A field robot's front axle hangs rigidly below its frame. This brace keeps the axle from swinging fore and aft.

Requirements:
- Above: the underside of a frame rail with a crosswise slot that takes M5 nuts anywhere along it.
- Below: the axle's flat top plate, 82 mm lower, with one M5 thread. It lies 33 mm nearer the robot's middle than the slot's centre line, and 32 mm to the right of the axle's centre, seen in the direction of travel.
- A steering unit stands between them about the axle's centre. Its end is 42.5 mm to that same side, and its top is 8 mm under the rail. Beyond it, a post with a 16 mm washer is centred at 59 mm.
- Load: other links carry most of the axle's 235 N drive force. Allow a fifth of it here, 47 N fore and aft at the lower end.
- Soil, damp and stones.
- One a year.

The only free way down is the gap between the steering unit at 42.5 mm and the post's washer at 51 mm. A flat web fits there on edge: 3 mm S235 steel, standing at 46 to 49 mm. It also lies in the plane of the load, where a strip is stiff.

The web is 20 mm wide and slants by 33 mm to join slot and thread. At the top of the slant the strip is 17 mm wide square to its edge, so it sees 47 N × 68 mm / 146 mm³ = 22 MPa. The flat upper tab is the weaker place: the load twists it with 47 N × 82 mm / 54 mm³ = 71 MPa, about half of what the steel bears in shear.

Both ends are bent square to the same side, over the steering unit and onto the plate. The upper tab has two 5.5 mm holes 16 mm apart, so that it cannot turn in the slot; the lower has one. With 3 mm bend radii the outer faces stand 82 mm apart. The stay is laser-cut, bent and zinc plated.

The model, in build123d:

```python
"""Front stay. Its web lies flat: x points to the robot's middle, y up, and z from the web's outer face toward the axle's centre.

The origin is on the slot's centre line, 6 mm under the rail and 49 mm to the right of the axle's centre."""

from build123d import *

BOX_Z = 195
CLEAR = {2.5: 2.9, 3: 3.4, 4: 4.5, 5: 5.5, 6: 6.6, 8: 9}
TYRE_D = 150
AXLE_Z = TYRE_D / 2
HOUSING_H = 60
UPPER_T = 8
UPPER_Z = HOUSING_H / 2 + UPPER_T
POST_AT = (5, 59)
STAY_T = 3
STAY_W = 20
STAY_R = 3
STAY_X = -28
STAY_KNEE = 8
STAY_TAB, STAY_HOLES, STAY_FOOT = 42, (17, 33), 26  # its tabs, from the web's outer face


def frame(origin, z, x=None):
    """A place at origin with its z and x along the given directions."""
    z = Vector(z).normalized()
    x = Vector(x) if x is not None else Vector(1, 0, 0) if abs(z.X) < 0.9 else Vector(0, 1, 0)
    return Location(Plane(origin, (x - z * x.dot(z)).normalized(), z))


def rod(d, z0, z1, mode=Mode.ADD):
    with Locations((0, 0, (z0 + z1) / 2)):
        Cylinder(d / 2, abs(z1 - z0), mode=mode)


def holes(d, depth, *places, lead=0.0):
    """Holes that enter at each place and run along its -z, with a 90 degree lead-in or countersink."""
    with Locations(*places):
        rod(d, -depth, 0, Mode.SUBTRACT)
        if lead:
            Cone(d / 2, d / 2 + lead, lead, align=(Align.CENTER, Align.CENTER, Align.MAX), mode=Mode.SUBTRACT)


def rounded(points, radius):
    """A polygon with its corners rounded: one radius, or one for each corner."""
    with BuildSketch() as outline:
        Polygon(*points, align=None)
        for corner, r in zip(points, radius if isinstance(radius, list) else [radius] * len(points)):
            if r:
                fillet(outline.vertices().sort_by_distance((*corner, 0))[0], r)
    return Sketch([f if f.normal_at().Z > 0 else -f for f in outline.faces()])


def bent_section(leg, nose, t, r, angle):
    """A strip's side view: the leg lies on y = 0 and ends at x = 0, where the bend starts; the nose follows, turned up by angle."""
    with BuildSketch() as section:
        with BuildLine():
            Line((-leg, 0), (0, 0))
            outer = CenterArc((0, r + t), r + t, -90, angle)
            inner = CenterArc((0, r + t), r, -90, angle)
            Polyline(outer @ 1, outer @ 1 + (outer % 1) * nose, inner @ 1 + (inner % 1) * nose, inner @ 1)
            Polyline((0, t), (-leg, t), (-leg, 0))
        make_face()
    return section.sketch


STAY_BEND = STAY_R + STAY_T
STAY_WEB = BOX_Z - AXLE_Z - UPPER_Z - 2 * STAY_BEND  # between its two bends


def stay_outline(hand):
    """The stay's flat web, from the upper bend on y = 0 down to the lower one."""
    foot = hand * (STAY_X - POST_AT[0])
    line = [(0, 0), (0, -STAY_KNEE), (foot, STAY_KNEE - STAY_WEB), (foot, -STAY_WEB)]
    return rounded([(x - STAY_W / 2, y) for x, y in line] + [(x + STAY_W / 2, y) for x, y in reversed(line)], [0, 6, 6, 0] * 2)


hand = -1

with BuildPart() as piece:
    extrude(stay_outline(hand), STAY_T, dir=(0, 0, 1))
    for end, tab, screws in ((Pos(), STAY_TAB, STAY_HOLES), (Pos(hand * (STAY_X - POST_AT[0]), -STAY_WEB) * Rot(0, 0, 180), STAY_FOOT, STAY_HOLES[:1])):
        extrude(end * (Plane.YZ * bent_section(1, tab - STAY_BEND, STAY_T, STAY_R, 90)), STAY_W / 2, both=True)
        holes(CLEAR[5], STAY_T, *[end * frame((0, STAY_BEND, z), (0, 1, 0)) for z in screws])

result = piece.part
```
